This plate closes one end of a transformer tank's pan and carries the oil drain. Measure from the pan's underside and its centre line.

The pan is a trough of 5 mm sheet, 440 mm wide outside and 160 mm high, with a 5 mm inside radius at its two bends. The plate stands on the floor between the sides, flush with their ends. The floor runs on 6 mm outside it to take a fillet weld. Corner posts stand on its upper edge, a fin wall that rises 600 mm to the tank's rim laps 5 mm over its outer face, and a rib is welded across its inner face from 115 to 130 mm up.

The drain nipple sits 100 mm off the centre line and 30 mm up. Its spigot is 26 mm across and 5 mm long, and its collar, 30 mm across, bears on the outer face. Oil presses with up to 0.35 bar. We build 600 a year, for outdoor use.

A flat plate is enough here, so it is laser-cut from S235 with its hole and needs no bending. It is welded all round and painted with the tank.

It measures 430 x 155 mm, which fills the trough from the floor's upper face to the top of the sides. The two lower corners have a 5 mm radius to follow the pan's bends; square corners would strike the bends and hold the plate off the floor.

Pressure does not decide the thickness. Between floor and rib 110 mm is free, and a strip of that height bears 0.035 x 110² / 8 / (5² / 6) = 13 MPa. The fin wall loads the plate more: half its thrust, 0.035 x 600 / 2 = 10.5 N per mm of width, pushes the upper edge outward 30 mm above the rib. At the rib the plate then bears (10.5 x 30 + 0.035 x 30² / 2) / (5² / 6) = 79 MPa, a third of the 235 MPa at which S235 yields. I take 5 mm because it equals the pan's sheet and the length of the nipple's spigot, which then ends flush inside.

The hole is 26.4 mm, 0.2 mm clear all round the spigot, and the collar still covers its edge by 1.8 mm. Below the collar 10 mm remain to the floor, room for both welds.

The model, in FreeCAD:

```python
"""Drain end."""

import FreeCAD as App
import Part
from FreeCAD import Vector

BASE_H = 80
TANK_W = 440
TANK_T = 5
PAN_H = 160
PAN_W = TANK_W - 2 * TANK_T
DRAIN_X = 100
DRAIN_Z = 110
NIPPLE_SPIGOT = 26


def make_pan_end():
    x = PAN_W / 2
    end = Part.makeBox(PAN_W, TANK_T, PAN_H - TANK_T, Vector(-x, -TANK_T / 2, TANK_T))
    bottom_corners = [
        e for e in end.Edges
        if abs(e.CenterOfMass.z - TANK_T) < 1e-6 and abs(abs(e.CenterOfMass.x) - x) < 1e-6
    ]
    return end.makeFillet(TANK_T, bottom_corners)


hole = Part.makeCylinder(
    NIPPLE_SPIGOT / 2 + 0.2,
    3 * TANK_T,
    Vector(DRAIN_X, -1.5 * TANK_T, DRAIN_Z - BASE_H),
    Vector(0, 1, 0),
)

result = make_pan_end().cut(hole)
Part.show(result)
```
